An optical encoder sits behind a motor brake and needs protection from brake dust and loose wires, at up to 110 C. Its round body and its circuit board are both 35 mm across; the board is 1 mm thick and its rear face is the datum. Two plug sockets rise 4.25 mm from it, centred 12.6 mm above the axis: one 5 x 2.9 mm at x −1.5, one 4 x 2.9 mm at x 4.9. Other parts on the board reach 3 mm. An M3 cap screw with a 5.5 mm head is fitted along the axis after the cover is on. On both sides, M2 screws with 3.8 mm heads pass by, 20.5 mm from the axis. The motor's own cover begins 5.4 mm behind the board, but is hollowed to 10.4 mm over the axis and the sockets, where plugs stand out; the encoder can float 0.6 mm toward it. Plan for 10,000 a year.

A thin, light cup with windows is a moulding, here in PBT with 30 % glass, which stands 110 C.

Skirt and roof are about 0.9 mm thick. That puts the outside at 18.45 mm radius, just inside the 18.6 mm that the passing screw heads leave. The roof ends 4.2 mm above the board, so 0.6 mm remains when the encoder has floated fully back. There is 3.3 mm of height inside.

A 0.45 mm ledge lands on the board's edge and sets the height. Below it the skirt laps the board and 2.5 mm of the body, where it is bonded. Two windows fit the sockets with 0.1 mm of play, narrow enough to close with adhesive.

The 6 mm centre hole passes the screw head, and a bought plug shuts it afterwards. The skirt has a slight taper so it leaves the mould.

The part in build123d (millimetres):

```python
"""Encoder cap. Its ledge lies on the board's edge, at z = 0; the skirt is bonded round the body, and the windows round the sockets."""

from build123d import *

ENCODER_D = 35
BOARD_T = 1
HOOD_WALL, HOOD_SKIRT, HOOD_LEDGE, HOOD_H, HOOD_HOLE, HOOD_PLAY = 0.9, 2.5, 0.45, 4.2, 6, 0.1  # the bonded cap keeps brake dust and wires out
HEADER_H = 2.9
HEADER_Y, DATA_X, DATA_W, NTC_X, NTC_W = 12.6, -1.5, 5, 4.9, 4  # the two sockets: height above the axis, then x and width of each


def section(*points):
    """Half a section (radius, z) of a round piece."""
    with BuildSketch(Plane.XZ) as sketch:
        Polygon(*points, align=None)
    return sketch.sketch


HEADERS = [(DATA_X, DATA_W), (NTC_X, NTC_W)]

r, roof = (ENCODER_D + HOOD_PLAY) / 2, HOOD_H - HOOD_WALL
with BuildPart() as part:
    revolve(section((r + 0.05, -BOARD_T - HOOD_SKIRT), (r, 0), (r - HOOD_LEDGE, 0), (r - HOOD_LEDGE - 0.05, roof), (HOOD_HOLE / 2, roof),
                    (HOOD_HOLE / 2, HOOD_H), (r + HOOD_WALL - 0.15, HOOD_H), (r + HOOD_WALL, -BOARD_T - HOOD_SKIRT)), Axis.Z)
    fillet(part.edges().group_by(Axis.Z)[-1].sort_by(SortBy.LENGTH)[-1], 0.8)
    with BuildSketch(Plane.XY.offset(roof)):
        for x, width in HEADERS:
            with Locations((x, HEADER_Y)):
                Rectangle(width + HOOD_PLAY, HEADER_H + HOOD_PLAY)
    extrude(amount=HOOD_WALL, mode=Mode.SUBTRACT)

result = part.part
```
